- One of two torsion springs that shut a pedal's jaw. This one sits on the side next to the crank.
- Datum: the jaw's 3.9 mm pivot pin and the jaw's centre plane.
- Sideways room: from 2.8 to 14.0 mm inboard of the centre plane, but only to 13.8 mm where the fixed end runs down to its wall.
- Fixed end: pushes forward on a painted aluminium wall 9 mm ahead of the pin and below it, leaning 2°.
- Moving end: pressed by a steel edge 6.9 mm behind and 7.5 mm above the pin, within 5.5 mm of the centre plane. The edge presses down and back.
- Torque: about 0.5 Nm at the middle setting. The adjuster changes the winding by about 16°, and the jaw's opening adds 13°.
- Mud and water; every step in and out is a cycle.
- 120,000 a year, two per pedal.

Much torque is wanted from little room, so the wire is flat-sided: 2 mm radially by 1.9 mm. It is about one and a half times as stiff as 2 mm round wire in the same space.

The coil is 9.5 mm outside with just over four turns, which gives an estimated 40 Nmm a degree. About 12° of winding makes the 0.5 Nm. The program draws the spring free, as it is made. Made to its fitted shape, with 1,480° of turn in the coil, it would give no torque at the middle setting. So the free coil has 17° less, 1,463°; about 5° of the 17° is lost as the coil and the jaw settle on the pin. At the firmest setting with the jaw open, stress is estimated at 1,400 MPa inside the coil. That should be no more than 70% of the wire's strength, so the wire needs 2,000 MPa or more, and fatigue must be tested.

The coil is right-handed, so opening the jaw winds it tighter. Its 5.5 mm bore stays larger than the pin as it shrinks. A pitch of 2.1 mm leaves room for the wire to swell when coiled.

The outer leg ends in a 3 mm foot, bent by 25° to lie flat on the leaning wall, so it doesn't dig into the paint. The inner leg is straight, 11 mm long. The spring is stress-relieved after forming.

CAD program (CadQuery, mm):

```python
"""Inner spring. Flat-sided wire; the jaw winds it tighter as it opens.

Drawn free; fitted at the middle setting, its coil has 17 degrees more turn.
The solid's origin is on the coil's axis, 0.6 behind and 0.4 below the pin's,
and 12.6 inboard of the jaw's centre plane. z points outboard along the pin,
x forward and 27 degrees up.
"""

from math import acos, atan2, cos, degrees, radians, sin
import cadquery as cq


def polar(r, angle):
    """The point at radius r and angle (from +y towards +z) in the YZ plane."""
    return cq.Vector(0, r * cos(radians(angle)), r * sin(radians(angle)))


PLAY = 0.05
DRAFT = 2
PIVOT_Y, PIVOT_Z = -17, 3.7
LEG_WALL_Y = 8
JAW_TILT = 22
PIN_D = 3.9
PLATE_Y = -3.6
WING_Z = 9.5
WIRE = 2
WIRE_W = 1.9
WIRE_EDGE = 0.4
COIL_R = 3.75
TURNS = 4
COIL_PITCH = 2.1  # the wire swells to 2.05 inside the coil
COIL_SEAT = polar(COIL_R - (WIRE + PIN_D) / 2 - PLAY, 215)  # it bears on the pin
OUTER_LEG_AT, INNER_LEG_L, SHOE_L, SHOE_R = 27, 11, 3, 4  # the outer leg's end lies flat on the body
SHOE_TURN = OUTER_LEG_AT - DRAFT
LEG_ROOT = cq.Vector(0, PIVOT_Y, PIVOT_Z) + COIL_SEAT + polar(COIL_R, OUTER_LEG_AT)
LEG_WALL_GAP = (LEG_ROOT - cq.Vector(0, -LEG_WALL_Y, 0)).dot(polar(-1, DRAFT))
OUTER_LEG_L = (LEG_WALL_GAP - WIRE / 2) / sin(radians(SHOE_TURN))
SHOE = cq.Vector(SHOE_L * sin(radians(SHOE_TURN)), SHOE_L * cos(radians(SHOE_TURN)), 0)
OUTER_LEG = [
    cq.Vector(COIL_R, 0, 0),
    cq.Vector(COIL_R, -OUTER_LEG_L, 0),
    cq.Vector(COIL_R, -OUTER_LEG_L, 0) - SHOE,
]
PRELOAD = 17  # degrees at the middle setting; about 5 are lost as coil and jaw settle on the pin
WING = polar(PLATE_Y, JAW_TILT) + polar(WING_Z, JAW_TILT + 90) - COIL_SEAT
INNER_LEG_AT = degrees(atan2(WING.z, WING.y) - acos((COIL_R + WIRE / 2) / WING.Length))
COIL_TURN = TURNS * 360 + INNER_LEG_AT - OUTER_LEG_AT - PRELOAD  # free; the legs' angles are as fitted
COIL_L = COIL_PITCH * COIL_TURN / 360

section = cq.Sketch().rect(WIRE, WIRE_W).vertices().fillet(WIRE_EDGE)
wire = cq.Workplane("XZ", origin=(COIL_R, 0, 0)).placeSketch(section)

coil = wire.sweep(cq.Wire.makeHelix(COIL_PITCH, COIL_L, COIL_R), isFrenet=True)
leg = cq.Wire.makePolygon(OUTER_LEG).fillet(SHOE_R)
outer_leg = wire.sweep(leg)
inner_leg = (
    wire.extrude(-INNER_LEG_L)
    .rotate((0, 0, 0), (0, 0, 1), COIL_TURN)
    .translate((0, 0, COIL_L))
)

result = coil.union(outer_leg).union(inner_leg)
```
